Inside the cup of an artificial leg, something has to take the pull of the four M6 screws that hold the knee's connector underneath. Take the top of the cup's 15 mm floor as datum: it has a round seat of 62.4 mm, a central hole of 24.4 mm, and four sleeved screw holes on a 36 mm square. The screws come from below and end 7 mm above the datum. The connector lies against the floor's underside and has a 24.1 mm bore that must be centred on the cup. A bolt head 13 mm across reaches up to the underside's level, and leans by 7 degrees about a point 35 mm below its top. A 1 mm rubber sheet is bonded on top against air leaks. The joint carries 155 N m, and 250 pieces a year are needed.

The piece is a nut plate and a centring pilot in one, so I turn it from 7075-T6. Shared by two screws 36 mm from the other pair, 155 N m pulls each with 2.2 kN, on top of its preload; 7 mm of thread in this alloy carries that.

The disc is 62 mm across, to spread the pull over the floor, and 8.5 mm thick. The screw tips therefore end 1.5 mm under its top and can't pierce the rubber. The M6 threads go right through, which is simple to tap, and the rubber closes them.

A 24 mm pilot runs down through the floor and 1.5 mm into the connector's bore, so cup and connector share one centre. It is hollow, 21.5 mm across and 15 mm deep: leaning by 7 degrees, the bolt head's rim comes 10.7 mm off the axis.

The part in FreeCAD (millimetres):

```python
"""Socket anchor."""

import FreeCAD as App
import Part
from FreeCAD import Vector

LEAD = 0.3
SOCKET_FLOOR = 15
PLATE_SQUARE = 36
ANCHOR_D, ANCHOR_T, ANCHOR_PILOT, ANCHOR_HOLLOW = 62, 8.5, 24, 21.5  # the plate screws end 1.5 under its top; the pilot is hollow for the top bolt's head
UP = Vector(0, 0, 1)
DOWN = Vector(0, 0, -1)
SIDES = (1, -1)


def half_section(points):
    """Half a section through (radius, height) points."""
    points = [(0, points[0][1]), *points, (0, points[-1][1])]
    corners = [Vector(r, 0, z) for r, z in points]
    return Part.Face(Part.makePolygon(corners + corners[:1]))


def bar(d, z0, z1, low=LEAD, high=LEAD):
    """A length of one diameter with chamfered ends."""
    return [*([(d / 2 - low, z0)] if low else []), (d / 2, z0 + low), (d / 2, z1 - high), *([(d / 2 - high, z1)] if high else [])]


PLATE_HOLES = [(a * PLATE_SQUARE / 2, b * PLATE_SQUARE / 2) for a in SIDES for b in SIDES]

outside = [*bar(ANCHOR_PILOT, -SOCKET_FLOOR - 1.5, 0, high=0), *bar(ANCHOR_D, 0, ANCHOR_T)]
anchor = half_section(outside).revolve(Vector(0, 0, 0), UP, 360)

holes = [Part.makeCylinder(ANCHOR_HOLLOW / 2, SOCKET_FLOOR, Vector(0, 0, -SOCKET_FLOOR - 1.5), UP)]
for x, y in PLATE_HOLES:
    holes.append(Part.makeCylinder(6 / 2, ANCHOR_T + 2, Vector(x, y, ANCHOR_T), DOWN))

result = anchor.cut(holes).removeSplitter()
Part.show(result)
```
